We need the filler for a mower's petrol tank. It stands upright on the tank's flat top, a 1.5 mm stainless sheet with a round 35 mm opening, and must be petrol-tight for life.

The bought locking cap screws on with M42 × 1.5, 8 mm deep, and seals on the neck's rim. The cap is 60 mm across, and its skirt hangs 8 mm below the rim.

A wall stands 27 mm behind the neck's axis and rises 20 mm above the tank's top. The cap has to turn freely over it.

The machine works on 45° banks, in rain, and gets knocked by fuel cans. One per mower, 400 a year.

The cap's radius is 30 mm and the wall only 27 mm away, so the neck must lift the skirt above the wall. That needs more than 20 + 8 = 28 mm. I make it 32 mm high, which leaves 4 mm.

It is turned from stainless 304 tube, the same family as the tank, and TIG-welded to it. The 35 mm bore continues the tank's opening without a step. Outside it measures 42 mm, so the wall is 3.5 mm thick and stands up to knocks.

The top 10 mm are threaded, 2 mm more than the cap needs, so the cap reaches the rim before the thread ends. A groove 3 mm wide and 39.6 mm across lies below the thread. It gives the threading tool a run-out and still leaves 2.3 mm of wall. A 1 mm chamfer at the rim starts the cap.

The part in build123d (millimetres):

```python
"""Filler neck. Its top is threaded M42 x 1.5 for the cap."""

from build123d import *

NECK_D = 42
NECK_BORE = 35
NECK_H = 32
NECK_THREAD = 10
NECK_RELIEF, NECK_RELIEF_D = 3, 39.6


def outline(corners):
    """A sketch through corners (x, y) or (x, y, radius)."""
    with BuildSketch() as sketch:
        Polygon(*[c[:2] for c in corners], align=None)
        for x, y, r in (c for c in corners if len(c) == 3):
            fillet(sketch.vertices().sort_by_distance((x, y, 0))[0], r)
    return sketch.sketch


def turned(profile):
    """A solid of revolution about z through corners (radius, z) or (radius, z, fillet)."""
    with BuildPart() as part:
        revolve(Plane.XZ * outline(profile), Axis.Z)
    return part.part


r, top = NECK_D / 2, NECK_H - NECK_THREAD

result = turned([(NECK_BORE / 2, 0), (r, 0), (r, top - NECK_RELIEF), (NECK_RELIEF_D / 2, top - NECK_RELIEF), (NECK_RELIEF_D / 2, top), (r, top),
               (r, NECK_H - 1), (r - 1, NECK_H), (NECK_BORE / 2, NECK_H)])
```
